- Job: stand for a toy plane and its solar module; turned over, it is the hull of a toy boat and must stay dry inside.
- Datum: centre of the footprint, on the table; aft and up are positive.
- A leg and a link, each 4 mm wide, clip onto 2.9 mm round bars 16.2 mm up, at 25.6 mm (leg) and 40 mm (link) aft.
- The leg's front edge needs a stop 6.9 mm ahead of its bar, about 22 mm up.
- The link swings from 18.5 degrees below level to 65.5 above, beyond the stern.
- A mast needs a 6.2 mm socket, 6 mm deep, 3.2 mm aft, opening upward at 23.4 mm.
- The boat's legs are held at 30 and 34.4 mm aft, and its chassis 15 mm each side, 15 to 27 mm forward.
- Loads: plane 8 g; module 8 g, up to 36 mm behind the rear bar; 60 N as a clip is pressed on.
- Room: 120 x 70 mm.
- 500,000 a year.

The hull must carry two clips, stay tight as a boat and be cheap at 500,000 a year, so it is one ABS moulding with 1.2 mm walls. At 110 x 61.4 mm, it keeps the overhanging module from tipping it.

A slot 4.3 mm wide gives the 4 mm leg and link 0.15 mm on each side. It starts 18.7 mm aft, where its end stops the leg, and runs out through the stern so that the link can swing down. Walls on both sides of the slot reach the rim and keep water out of the hollow.

The two tool halves meet at the bars' centres, so the bars come out fully round without sliding cores. The sides lean in by 8 degrees for release. A lip, 1.6 mm wide and 1 mm thick, stiffens the rim. The mast socket is closed at its bottom, and thin ribs inside locate the boat's legs and chassis.

CAD program (FreeCAD, mm):

```python
"""Hull."""

import math
import FreeCAD as App
import Part
from FreeCAD import Vector

RIB_T = 1
DRAFT = 0.7
HULL_W, HULL_L, DECK_Z = 61.4, 110, 23.4
BOW_L, STERN_R = 40, 14.5
HULL_WALL, HULL_LEAN, DECK_EDGE_R, CAMBER_R = 1.2, 8, 5.5, 68
LIP_W, LIP_T = 1.6, 1
DECK_ROWS = [(-56, 14), (-40, 5.4), (-24, 1.2), (-8, 0.1), (8, 0), (24, 0.1), (40, 1.4), (56, 5)]  # (y, fall of the centre line)
MAST_Y, MAST_D, MAST_RING_D, MAST_RING_H, MAST_DEPTH = 3.2, 6.2, 8.7, 0.5, 6
SLOT_Y, SLOT_W = 18.7, 4.3
BAR_D, BAR_Z, STRUT_BAR_Y, LINK_BAR_Y = 2.9, 16.2, 25.6, 40
STERN_RIBS_Y, STERN_RIB_Z = (30, 34.4), 13  # take the airboat's legs
BOW_RIB_X, BOW_RIB_Y, BOW_RIB_Z = 15, (-27, -15), 14  # take the airboat's chassis
BOTH = (-1, 1)


def tan(degrees):
    return math.tan(math.radians(degrees))


def block(xs, ys, tip, root, draft=DRAFT):
    """A rib, or the steel of a slot: xs by ys at the height tip, growing by the draft toward root."""
    wires = []
    for z in (tip, root):
        grow = abs(z - tip) * tan(draft)
        x1, x2 = min(xs) - grow, max(xs) + grow
        y1, y2 = min(ys) - grow, max(ys) + grow
        wires.append(Part.makePolygon([
            Vector(x1, y1, z), Vector(x2, y1, z), Vector(x2, y2, z), Vector(x1, y2, z), Vector(x1, y1, z)]))
    return Part.makeLoft(wires, True, True)


def boss(x, y, d, tip, root):
    """A round boss, d across at the height tip, growing by the draft toward root."""
    height = abs(root - tip)
    return Part.makeCone(d / 2, d / 2 + height * tan(DRAFT), height, Vector(x, y, tip), Vector(0, 0, root - tip))


def rod_x(y, z, d, length):
    """A cylinder that lies across the centre line."""
    return Part.makeCylinder(d / 2, length, Vector(-length / 2, y, z), Vector(1, 0, 0))


def hull_plan(inset, z=0):
    half, shoulder, stern = HULL_W / 2 - inset, BOW_L - HULL_L / 2, HULL_L / 2 - inset
    r = STERN_R - inset
    k = r * (1 - math.sqrt(0.5))
    bow = Part.Ellipse(
        Vector(0, shoulder + BOW_L - inset, z), Vector(-half, shoulder, z), Vector(0, shoulder, z))
    curves = [
        Part.ArcOfEllipse(bow, math.pi / 2, 3 * math.pi / 2),
        Part.LineSegment(Vector(half, shoulder, z), Vector(half, stern - r, z)),
        Part.Arc(Vector(half, stern - r, z), Vector(half - k, stern - k, z), Vector(half - r, stern, z)),
        Part.LineSegment(Vector(half - r, stern, z), Vector(-half + r, stern, z)),
        Part.Arc(Vector(-half + r, stern, z), Vector(-half + k, stern - k, z), Vector(-half, stern - r, z)),
        Part.LineSegment(Vector(-half, stern - r, z), Vector(-half, shoulder, z)),
    ]
    return Part.Wire([c.toShape() for c in curves])


def hull_form(under):
    """The upturned hull as a solid, `under` mm below its outer face."""
    rows = []
    for k, (y, fall) in enumerate(DECK_ROWS):
        a, b = DECK_ROWS[max(k - 1, 0)], DECK_ROWS[min(k + 1, len(DECK_ROWS) - 1)]
        top = DECK_Z - fall - under * math.hypot(1, (b[1] - a[1]) / (b[0] - a[0]))
        half = HULL_W / 2
        edge = top - half ** 2 / 2 / (CAMBER_R - under)
        arc = Part.Arc(Vector(-half, y, edge), Vector(0, y, top), Vector(half, y, edge)).toShape()
        sides = Part.makePolygon([
            Vector(half, y, edge), Vector(half, y, -5), Vector(-half, y, -5), Vector(-half, y, edge)])
        rows.append(Part.Wire([arc] + sides.Edges))
    deck = Part.makeLoft(rows, True, False, False, 8)
    plans = [hull_plan(LIP_W + under + z * tan(HULL_LEAN), z) for z in (0, DECK_Z + 1)]
    form = Part.makeLoft(plans, True, True).common(deck)
    deck_face = max(form.Faces, key=lambda f: f.CenterOfMass.z)
    return form.makeFillet(DECK_EDGE_R - under, deck_face.Edges)


def hull_skin():
    lip = Part.Face(hull_plan(0)).extrude(Vector(0, 0, LIP_T))
    skin = hull_form(0).fuse(lip).removeSplitter()
    lip_face = min(skin.Faces, key=lambda f: abs(f.CenterOfMass.z - LIP_T))
    inner_wire = min(lip_face.Wires, key=lambda w: w.Length)
    skin = skin.makeFillet(LIP_W, inner_wire.Edges)
    ring = Part.makeCylinder(MAST_RING_D / 2, 1 + MAST_RING_H, Vector(0, MAST_Y, DECK_Z - 1))
    ring_top = [e for e in ring.Edges if e.CenterOfMass.z > DECK_Z + MAST_RING_H - 0.01]
    return skin.fuse(ring.makeFillet(MAST_RING_H * 0.8, ring_top))


def hull_bars():
    return [rod_x(y, BAR_Z, BAR_D, SLOT_W + HULL_WALL) for y in (STRUT_BAR_Y, LINK_BAR_Y)]


def hull_room():
    """The hollow side, with the lower part of the slot."""
    trunk = SLOT_W / 2 + HULL_WALL
    room = hull_form(HULL_WALL)
    room = room.cut(block((-trunk, trunk), (SLOT_Y - HULL_WALL, HULL_L), 0, DECK_Z))
    room = room.cut(boss(0, MAST_Y, MAST_D + 2 * HULL_WALL, DECK_Z - MAST_DEPTH - HULL_WALL, DECK_Z))
    for y in STERN_RIBS_Y:
        room = room.cut(block((-HULL_W, HULL_W), (y - RIB_T / 2, y + RIB_T / 2), STERN_RIB_Z, DECK_Z))
    for s in BOTH:
        room = room.cut(block((s * BOW_RIB_X - RIB_T / 2, s * BOW_RIB_X + RIB_T / 2), BOW_RIB_Y, BOW_RIB_Z, DECK_Z))
    return room.fuse(block((-SLOT_W / 2, SLOT_W / 2), (SLOT_Y, HULL_L / 2), BAR_Z, 0))


def hull_openings():
    """The mast socket and the upper part of the slot."""
    slot = block((-SLOT_W / 2, SLOT_W / 2), (SLOT_Y, HULL_L / 2 + 1), BAR_Z, DECK_Z + 1)
    return slot.fuse(boss(0, MAST_Y, MAST_D, DECK_Z - MAST_DEPTH, DECK_Z + 1))  # for the windmill's mast


hull = hull_skin().cut(hull_room()).cut(hull_openings())
for bar in hull_bars():
    hull = hull.fuse(bar)

result = hull
Part.show(result)
```
